A hand-swivelled column stands on a slewing bearing, and this part joins them. The bearing's inner ring is 228 mm outside, stands 4 mm above the outer ring, and has twelve M10 screws from below on a 190 mm circle, every 30 degrees from 0. Those at 0, 90, 180 and 270 degrees hold the bearing to this part; the rest reach threads in the column's foot. A brake shoe presses from above with 3 kN at radius 192 to 205 mm, beside a fixed post that begins at 207 mm. An index plunger with an M24 x 1.5 body stands at radius 164 mm, -18 degrees, and a 10 mm stop pin at 192 mm, 205 degrees. Cables need a 100 mm way through the middle. The column brings 600 N m of tilting moment. We make 40 a year, and our lathe swings 300 mm.

The shoe needs a face out to 205 mm and the post begins at 207 mm, so the disc is 410 mm across. That is over the lathe's swing: it is laser-cut from 25 mm S235, and the bearing's seat is milled.

The seat is 228.1 mm wide and 2 mm deep. It centres the inner ring and leaves 2 mm of air over the outer one.

Only the eight screws that reach the column's foot hold the column, so its moment puts about 4 x 600 / (8 x 0.19) = 1.58 kN on the most loaded of them. Four blind M10 threads, 15 mm deep, hold the bearing; eight 11 mm holes let the column's screws through. The plunger's thread is cut through the full 25 mm. The pin's hole is reamed to 9.97 mm for a press fit, and the middle is open to 110 mm.

The model, in CadQuery:

```python
"""Swivel disc."""

from math import cos, radians, sin
import cadquery as cq

PITCH = {3: 0.5, 4: 0.7, 5: 0.8, 6: 1, 8: 1.25, 10: 1.5, 12: 1.75, 16: 2}
CLEAR = {3: 3.4, 4: 4.5, 5: 5.5, 6: 6.6, 8: 9, 10: 11, 12: 13.5, 16: 17.5}
DOWEL_SEAT = 9.97


def polar(radius, angle):
    return radius * cos(radians(angle)), radius * sin(radians(angle))


def circle_of(diameter, count, start=0):
    return [polar(diameter / 2, start + 360 * k / count) for k in range(count)]


CABLE_WAY_D = 110
SLEW_RACE = 228
SLEW_SEAT = 2
SLEW_INNER_SCREWS = circle_of(190, 12)
DISC_SCREWS, COLUMN_SCREWS = SLEW_INNER_SCREWS[::3], SLEW_INNER_SCREWS[1::3] + SLEW_INNER_SCREWS[2::3]
SHELL_PCD = 328
SLEW_REGISTER = SLEW_RACE + 0.1
DISC_D = 410
DISC_T = 25
INDEX_ANGLE = -18
INDEX_AT = polar(SHELL_PCD / 2, INDEX_ANGLE)
INDEX_THREAD = 24
SWIVEL_STOP_R = 192
SWIVEL_STOP_ANGLE = 25


def tapped(m, depth):
    """Blind threads, with the core drilled two pitches deeper."""
    core, drilled = m - PITCH[m], depth + 2 * PITCH[m]
    return (
        cq.Workplane("XZ")
        .polyline([
            (0, 0),
            (m / 2, 0),
            (m / 2, depth),
            (core / 2, depth),
            (core / 2, drilled),
            (0, drilled + 0.3 * core),
        ])
        .close()
        .revolve(360, (0, 0, 0), (0, 1, 0))
        .val()
    )


thread = tapped(10, 15)
disc_threads = (
    cq.Workplane("XY", origin=(0, 0, SLEW_SEAT))
    .pushPoints(DISC_SCREWS)
    .eachpoint(lambda loc: thread.moved(loc), useLocalCoordinates=True)
)

disc = (
    cq.Workplane("XY")
    .circle(DISC_D / 2)
    .circle(CABLE_WAY_D / 2)
    .extrude(DISC_T)
    .moveTo(0, 0)
    .circle(SLEW_REGISTER / 2)
    .cutBlind(SLEW_SEAT)
    .cut(disc_threads)
    .pushPoints(COLUMN_SCREWS)
    .circle(CLEAR[10] / 2)
    .cutThruAll()
    .pushPoints([INDEX_AT])
    .circle(INDEX_THREAD / 2)  # M24 x 1.5
    .cutThruAll()
    .pushPoints([polar(-SWIVEL_STOP_R, SWIVEL_STOP_ANGLE)])
    .circle(DOWEL_SEAT / 2)
    .cutThruAll()
)

result = disc
```
